This piece slides up and down in a steel hub and carries a hardened 5 mm m6 pin that locks a swivelling plate at a chosen angle. From the swivel axis, the hub's pocket is an 11 mm wide slot with round ends centred at 22 and 41 mm, 14.5 mm high from its roof to the plate that closes it below; an M6 lifting stud comes down at 22 mm, and the pin must stand at 41 mm and enter the plate by 4 mm. A coil spring, 6 mm outside and 17 mm long when free, presses the piece down, the plate loads the pin sideways with 3.2 kN, and the machine is built 150 times a year.

The pocket sets the outline: a round-ended bar 10.94 mm wide, with 0.06 mm of play in all, so that it slides without letting the pin wander. At 10 mm high it has 4.5 mm of lift in the pocket. The pin reaches 4 mm into the plate, so full lift clears it by 0.5 mm.

I mill it from C45 plate. The pin's seat is reamed to 4.97 mm right through, so the dowel is held over nearly the full 10 mm: the lead-in at the mouth takes 0.4 mm. The mean pressure there is 3,200 / (5 × 9.6) = 67 MPa. The load acts 7.2 mm from the seat's middle, so the peak at its mouth is about 67 × (1 + 6 × 7.2 / 9.6) = 370 MPa, which is to be tested. An M6 thread at 22 mm takes the stud.

The spring's pocket lies halfway between them, 6.5 mm wide and 7 mm deep with a flat floor. It leaves the spring 11.5 mm long at rest and 7 mm when lifted. More than 3 mm of steel remains between neighbouring holes.

The model, in FreeCAD:

```python
"""Latch. It slides in the hub's pocket. The stud lifts it, and its spring drops the pin into the swivelling plate."""

import FreeCAD as App
import Part
from FreeCAD import Vector

LEAD_IN = 0.4
DOWEL_PRESS = 0.03  # an m6 dowel's seat is reamed this much under size
LOCK_R = 22
INDEX_R = 41
INDEX_D = 5
LATCH_W = 11
LATCH_H = 10
LATCH_Y = (LOCK_R + INDEX_R) / 2
SPRING_BORE = 6.5
SPRING_SEAT = 7
UP = Vector(0, 0, 1)
DOWN = Vector(0, 0, -1)


def drill(d, depth, spots, out=UP):
    """Holes into the face that looks toward out."""
    return [Part.makeCylinder(d / 2, depth, Vector(*p), out * -1) for p in spots]


def sink(mouth, spots, out=UP):
    """Countersinks and lead-ins of 90 degrees."""
    return [Part.makeCone(mouth / 2, 0, mouth / 2, Vector(*p), out * -1) for p in spots]


def seat(d, depth, spots, out=UP):
    """Reamed or bored through, with a lead-in."""
    return drill(d, depth, spots, out) + sink(d + 2 * LEAD_IN, spots, out)


def latch_outline(z, width):
    r = width / 2
    a = Vector(r, LOCK_R, z)
    b = Vector(r, INDEX_R, z)
    c = Vector(-r, INDEX_R, z)
    d = Vector(-r, LOCK_R, z)
    edges = [
        Part.LineSegment(a, b).toShape(),
        Part.Arc(b, Vector(0, INDEX_R + r, z), c).toShape(),
        Part.LineSegment(c, d).toShape(),
        Part.Arc(d, Vector(0, LOCK_R - r, z), a).toShape(),
    ]
    return Part.Face(Part.Wire(edges))


latch = latch_outline(0, LATCH_W - 0.06).extrude(UP * LATCH_H)
holes = drill(6, LATCH_H, [(0, LOCK_R, LATCH_H)])
holes += drill(SPRING_BORE, SPRING_SEAT, [(0, LATCH_Y, LATCH_H)])
holes += seat(INDEX_D - DOWEL_PRESS, LATCH_H, [(0, INDEX_R, 0)], DOWN)
for hole in holes:
    latch = latch.cut(hole)

result = latch
Part.show(result)
```
